The propeller of an underwater thruster gives 78 N ahead at 3,600 rpm and 0.9 N m, with peaks of 1.3 N m, and also runs astern. It turns in an 80 mm bore on a 5.98 mm shaft; measured from the face of the nut that retains it, a 2.5 x 12 mm cross pin in the shaft is centred at 18.3 mm, and a fixed shield begins at 21.3 mm. The nut's face is 10.5 mm across, the water may be salty and sandy, and 1,000 are wanted each year with little spent on tooling.

Twisted blades are slow to mill, so I mould them in PA6-GF30. Three blades, none overlapping the next along the axis, let a two-plate tool part along their mean surfaces. The diameter is 78 mm, for 1 mm of tip clearance. Blades thin from about 3 mm at the hub to 1.3 mm at the tip; 26 N each on a 19 mm arm stresses the root to roughly 25 MPa.

The hub is 20 mm long. A slot in its inlet end drops over the pin, which drives it at about 21 MPa at peak torque and takes the thrust ahead; astern the hub bears on the nut. Between them is 0.3 mm of play, as nylon swells in water.

Four pockets thin the hub's thick wall. They lie 60 degrees from the pin, so the slot's flanks stay whole. The bore is reamed to 6 mm after moulding.

The part in build123d (millimetres):

```python
"""Propeller. The hub's outlet face is x = 0. Behind each blade the hub's draft runs the other way.

Names that end in _x are stations along the shaft, on which the nut's face lies at 11.7.
"""

import math
from collections import namedtuple
from build123d import *

edge_break = 0.2
small_lead_in = 0.3
pin_x = 30
pin_d = 2.5
pin_l = 12
prop_d = 78
blades = 3
hub_x, hub_l, hub_d, hub_bore, draft = 12, 20, 15.4, 6, 0.6
blade_land = 0.9
parting_overrun, shut_off = 0.06, 3  # of the chord, and degrees
Blade = namedtuple("Blade", "span trail trail_x lead lead_x thick camber")
blade_rows = [
    Blade(5, -3.7, 13.3, 5.2, 30.5, 3.2, 0.2),
    Blade(12, -6.6, 13.5, 7.5, 31, 2.8, 0.5),
    Blade(20, -9.5, 13.8, 9.5, 30.3, 2.4, 0.7),
    Blade(30, -12.6, 14.4, 12, 28, 1.9, 0.7),
    Blade(40, -15.6, 15.3, 14.8, 24.5, 1.3, 0.5),
]
pocket_r, pocket_w, pocket_depth, pocket_arc, pocket_angles = 5.2, 2, 12, 22, (60, 120, 240, 300)  # from the drive pin, clear of its slot's flanks
pin_slot_play, pin_slot_lead_in = 0.3, 0.8
pin_slot_l = pin_l + 1  # takes the longest pin of ISO 2338, a little off centre
slot_floor_x = pin_x - pin_d / 2  # ahead the hub bears on the pin, astern on the cone nut, with room between to swell


def blade_curve(row, side):
    """The three control points of a blade section's face (-1), mean line (0) or back (1), as (x, across)."""
    chord = math.hypot(row.lead - row.trail, row.lead_x - row.trail_x)
    steep = chord / (row.lead - row.trail)
    rise = row.camber * steep + side * (row.thick * steep - blade_land) / 2
    shift = side * blade_land / 2 - hub_x
    middle = (row.trail_x + row.lead_x) / 2 + shift + 2 * rise, (row.trail + row.lead) / 2
    return (row.trail_x + shift, row.trail), middle, (row.lead_x + shift, row.lead)


def blade_plane(row):
    return Plane(origin=(0, 0, row.span), x_dir=(1, 0, 0), z_dir=(0, 0, -1))


def make_blade():
    with BuildPart() as blade:
        for row in blade_rows:
            face, back = blade_curve(row, -1), blade_curve(row, 1)
            with BuildSketch(blade_plane(row)):
                with BuildLine():
                    Bezier(*face)
                    Line(face[2], back[2])
                    Bezier(*back[::-1])
                    Line(back[0], face[0])
                make_face()
        loft()
        Cylinder(prop_d / 2, 4 * hub_l, rotation=(0, 90, 0), mode=Mode.INTERSECT)
    return blade.part


def behind_blade():
    """The room from a blade's mean surface to beyond the hub's inlet end, which the mould's core fills."""
    back = hub_l + 2
    with BuildPart() as room:
        for row in blade_rows:
            mean = [Vector(point) for point in blade_curve(row, 0)]
            trail, middle, lead = ((1 - u) ** 2 * mean[0] + 2 * u * (1 - u) * mean[1] + u**2 * mean[2] for u in (-parting_overrun, 0.5, 1 + parting_overrun))
            with BuildSketch(blade_plane(row)):
                with BuildLine():
                    Bezier(trail, 2 * middle - (trail + lead) / 2, lead)
                    Polyline(lead, (back, lead.Y), (back, trail.Y - (back - trail.X) * math.tan(math.radians(shut_off))), trail)
                make_face()
        loft()
    return room.part


def hub_cone(taper):
    with BuildPart() as cone:
        with BuildSketch(Plane.YZ):
            Circle(hub_d / 2)
        extrude(amount=hub_l, taper=taper)
    return cone.part


BLADE_TURNS = [Rot(k * 360 / blades, 0, 0) for k in range(blades)]

with BuildPart() as back_draft:
    add(behind_blade())
    add(hub_cone(draft), mode=Mode.SUBTRACT)
with BuildPart() as propeller:
    add(hub_cone(-draft))
    with Locations(*BLADE_TURNS):
        add(back_draft.part, mode=Mode.SUBTRACT)
        add(make_blade())
    with BuildSketch(Plane.YZ):
        Circle(hub_bore / 2)
    extrude(amount=hub_l, mode=Mode.SUBTRACT)
    inlet_face = Plane.YZ.offset(hub_l)
    with Locations(inlet_face):
        CounterSinkHole(hub_bore / 2 - small_lead_in, hub_bore / 2 + small_lead_in, 1, 90)
    for angle in pocket_angles:
        with BuildSketch(inlet_face):
            SlotArc(Edge.make_circle(pocket_r, start_angle=0, end_angle=pocket_arc), pocket_w, rotation=90 + angle - pocket_arc / 2)
        extrude(amount=-pocket_depth, taper=draft, mode=Mode.SUBTRACT)
    with BuildSketch(inlet_face):  # slot for the drive pin
        Rectangle(pin_d + pin_slot_play, pin_slot_l)
    extrude(amount=slot_floor_x - hub_x - hub_l, taper=draft, mode=Mode.SUBTRACT)
    with BuildSketch(inlet_face):  # its lead-in, which finds the pin
        RectangleRounded(pin_d + pin_slot_play + 2 * pin_slot_lead_in, pin_slot_l + 2 * small_lead_in, 1.2)
    extrude(amount=-pin_slot_lead_in - edge_break, taper=45, mode=Mode.SUBTRACT)

result = propeller.part
```
